A lift deck has four round bosses, each with a lead screw turning in it. Under each boss we need a ring that does two jobs: hold the lower shaft seal, and land on the fixed nut below if the deck is driven past its lower limit.

Heights are from the boss's underside, up positive.

- Boss 66 mm across; bore 41.98 mm, with a 1 mm chamfer at its mouth. An M4 set screw can come in radially at +4.
- Screw collar, 25 mm across, from -0.5 to +5. The thread below it is also 25 mm.
- Seal 25 × 35 × 7.
- The bearing's cage needs 39 mm free from +5 up; its cup begins at +8.
- Nut top: a flat from a 26 mm mouth to 35 mm. Contact must come when the boss is 8 mm above it.

Each ring takes 5 kN at a stall. Indoor dust and grease. Yearly need: 1,200.

Landing force has to go from the nut into the boss's face without touching the seal or bearing. A turned ring of 11SMnPb30, blackened, does that.

Its nose reaches 8 mm below the boss and is 30 mm across with a 26 mm bore, so it clears the thread. It lands on 176 mm², 28 MPa at 5 kN. From there the ring widens as a cone to a 48 mm flange, which bears on the boss outside the bore's chamfer.

A spigot, 41.9 mm across and 7 mm long, centres it and stops 1 mm short of the bearing cup. The set screw enters a groove 4 mm wide and 40.8 mm across, so the ring can't drop and the screw's mark stays below the fitted surface.

The seal sits in a 35 mm bore on a shoulder at -3, which puts its lip on the collar. The spigot's top 2 mm are bored out to 39 mm to clear the bearing's cage.

CAD program (CadQuery, mm):

```python
"""Stop ring. z = 0 is the face that bears on the boss."""

import cadquery as cq

EDGE, LEAD_IN = 0.5, 1  # chamfers on edges and at the mouths of seats
HOUSING_Z = 183  # its underside
BOSS_H = 31
BOSS_Z = HOUSING_Z - BOSS_H
SEAT_D = 42
CUP_PRESS = 0.02
BORE_D = SEAT_D - CUP_PRESS
CAGE_ROOM_D = 39  # the 32004's Db: its cage stands out of the cup, and needs this free as far as the cone's back face
SHOULDER_Z = BOSS_Z + 5
STOP_H, STOP_NOSE_D, STOP_BORE = 8, 30, 26  # its nose lands on the nut's hub
STOP_FLANGE_D, STOP_FLANGE_T, STOP_SPIGOT_H, STOP_PLAY = 48, 1.5, 7, 0.08
SEAL_D = 35
SEAL_SUNK = 3
CAGE_ROOM_AT = SHOULDER_Z - BOSS_Z  # from here up the spigot is bored out round the lower bearing's cage
SET_SCREW_AT = 4
SET_GROOVE_D = 40.8
SET_GROOVE_W = 4


bore, nose, flange, spigot, groove, seat = STOP_BORE / 2, STOP_NOSE_D / 2, STOP_FLANGE_D / 2, (BORE_D - STOP_PLAY) / 2, SET_GROOVE_D / 2, SEAL_D / 2
low, high = SET_SCREW_AT - SET_GROOVE_W / 2, SET_SCREW_AT + SET_GROOVE_W / 2
ring = (
    cq.Workplane("XZ")
    .polyline([
        (bore, -STOP_H), (nose, -STOP_H), (flange, -STOP_FLANGE_T), (flange, 0), (spigot, 0), (spigot, low), (groove, low), (groove, high), (spigot, high),
        (spigot, STOP_SPIGOT_H - EDGE), (spigot - EDGE, STOP_SPIGOT_H), (CAGE_ROOM_D / 2, STOP_SPIGOT_H), (CAGE_ROOM_D / 2, CAGE_ROOM_AT),
        (seat + EDGE, CAGE_ROOM_AT), (seat, CAGE_ROOM_AT - LEAD_IN), (seat, -SEAL_SUNK), (bore, -SEAL_SUNK)])
    .close()
    .revolve(360, (0, 0, 0), (0, 1, 0))
)

result = ring
```
